Sheets of this kind, stacked 39 mm high, form both the magnetic core and the outer body of a servo motor. The outline must meet brackets that are octagons 140 mm across flats. Four M5 bolts pass through alternate corners of the octagon and two 4 mm pins through two opposite ones of the rest, all on a 140 mm circle. An eight-pole rotor of 91 mm runs inside at 3,000 rpm. There are 24 slots, and each takes 46 turns of 1.0 mm wire in a 0.25 mm liner, inserted from the bore and closed by a 0.5 mm wedge. Peak torque is 7 N m, coolant reaches the outside, and weight should be kept down. The sheets must hold together as packs before winding, two packs to a motor. Each pack starts with an end sheet, a separate part that is pierced where these sheets are joined. We need 1,520,000 a year.

M400-50A, 0.5 thick, is stamped in a progressive die; at this number nothing else comes close. The bore is 92, for a gap of 0.5.

Forty-six turns are 36 mm² of copper. The slot runs from radius 47.5 to 59, and the copper fills about 45% of what liner and wedge leave. Its mouth of 2.2 lets the 1.0 wire through. The teeth have parallel sides 5.5 apart, so the flux density stays even along them.

Behind the slots I keep a yoke of 4.5. Outside that, sixteen windows take out iron, between webs of 5 and lugs round the corner holes. A rim of 2.5 stays closed, because it is the motor's outer wall.

Eight half-sheared pegs, 2 across and 0.25 high, sit in the webs at radius 66. Each is 0.02 larger than the pit it enters, so the die clinches the pack as it stamps. The end sheet has 2 mm holes right through at these places, so no peg stands out against a bracket and one pack parts from the next.

The part in CadQuery (millimetres):

```python
"""Stator sheet."""

import math
import cadquery as cq

BODY_AF = 140
BODY_R = 3
TIE_PCD = 140
TIE_M = 5
TIE_ANGLE = 22.5
DOWEL_D = 4
DOWEL_ANGLE = 157.5
METRIC = {2.5: (0.45, 2.05, 2.9), 3: (0.5, 2.5, 3.4), 4: (0.7, 3.3, 4.5), 5: (0.8, 4.2, 5.5), 8: (1.25, 6.8, 9)}
SHEET = 0.5
PEG_D, PEG_H, PEG_GRIP = 2, 0.25, 0.02
SLOTS, BORE_D, TOOTH, SLOT_MOUTH = 24, 92, 5.5, 2.2
SLOT_TOP, SLOT_BOTTOM, SLOT_R, TIP_R = 47.5, 59, 2, 0.3
SLOT_PITCH = 360 / SLOTS
YOKE, YOKE_RIM, YOKE_WEB, YOKE_LUG, STATOR_PEG_R = 4.5, 2.5, 5, 11, 66  # windows lighten the iron outside the yoke


def tan(degrees):
    return math.tan(math.radians(degrees))


def polar(radius, degrees):
    return radius * math.cos(math.radians(degrees)), radius * math.sin(math.radians(degrees))


def outline(corners):
    """A sheet-thick prism through (x, y) corners; a third number rounds that corner."""
    prism = cq.Workplane("XY").polyline([corner[:2] for corner in corners]).close().extrude(SHEET)
    for x, y, radius in (corner for corner in corners if len(corner) == 3):
        nearest = cq.selectors.NearestToPointSelector((x, y, SHEET / 2))
        prism = prism.edges("|Z").edges(nearest).fillet(radius)
    return prism.val()


def both_sides(corners):
    """The corners, and their mirror image in the X axis."""
    return corners + [(x, -y, *radius) for x, y, *radius in corners[::-1] if y]


def octagon(across, radius=BODY_R):
    corner_r = across / 2 / math.cos(math.radians(22.5))
    corners = [polar(corner_r, 22.5 + 45 * k) for k in range(8)]
    return cq.Workplane("XY").polyline(corners).close().extrude(SHEET).edges("|Z").fillet(radius)


def slot_side(x, *radius):
    """A corner on a slot's side, at x along its middle; the teeth have parallel sides."""
    return (x, x * tan(SLOT_PITCH / 2) - TOOTH / 2 / math.cos(math.radians(SLOT_PITCH / 2)), *radius)


def yoke_window():
    """Between the web in the middle of the flat on the X axis and the lug in its next corner."""
    rim, web, corner = BODY_AF / 2 - YOKE_RIM, YOKE_WEB / 2, 22.5
    (cos, sin), aside = polar(1, corner / 2), YOKE_LUG / 2 / math.cos(math.radians(corner))
    lug_x = (SLOT_BOTTOM + YOKE + aside * sin) / (cos + tan(corner) * sin)
    return [
        ((SLOT_BOTTOM + YOKE - web * sin) / cos, web, 1),
        (rim, web, 1),
        (rim, rim * tan(corner) - aside, 1),
        (lug_x, lug_x * tan(corner) - aside, 1),
    ]


SLOT = both_sides([
    (BORE_D / 2 - 1, SLOT_MOUTH / 2),
    (SLOT_TOP, SLOT_MOUTH / 2),
    slot_side(SLOT_TOP, TIP_R),
    slot_side(SLOT_BOTTOM, SLOT_R),
])
YOKE_WINDOWS = [yoke_window(), [(x, -y, radius) for x, y, radius in yoke_window()[::-1]]]
STATOR_PEGS = [polar(STATOR_PEG_R, 45 * k) for k in range(8)]

sheet = octagon(BODY_AF)

# bore, slots, windows and holes
sheet = sheet.cut(cq.Workplane("XY").circle(BORE_D / 2).extrude(SHEET))
slot = outline(SLOT)
sheet = sheet.polarArray(0, SLOT_PITCH / 2, 360, SLOTS).eachpoint(lambda loc: slot.moved(loc), combine="cut")
for corners in YOKE_WINDOWS:
    window = outline(corners)
    sheet = sheet.polarArray(0, 0, 360, 8).eachpoint(lambda loc: window.moved(loc), combine="cut")
sheet = (
    sheet.polarArray(TIE_PCD / 2, TIE_ANGLE, 360, 4)
    .circle(METRIC[TIE_M][2] / 2)
    .cutThruAll()
    .polarArray(TIE_PCD / 2, DOWEL_ANGLE, 360, 2)
    .circle(DOWEL_D / 2)
    .cutThruAll()
)

sockets = cq.Workplane("XY", origin=(0, 0, SHEET)).pushPoints(STATOR_PEGS).circle(PEG_D / 2).extrude(-PEG_H)
pegs = cq.Workplane("XY").pushPoints(STATOR_PEGS).circle((PEG_D + PEG_GRIP) / 2).extrude(-PEG_H)

result = sheet.cut(sockets).union(pegs)
```
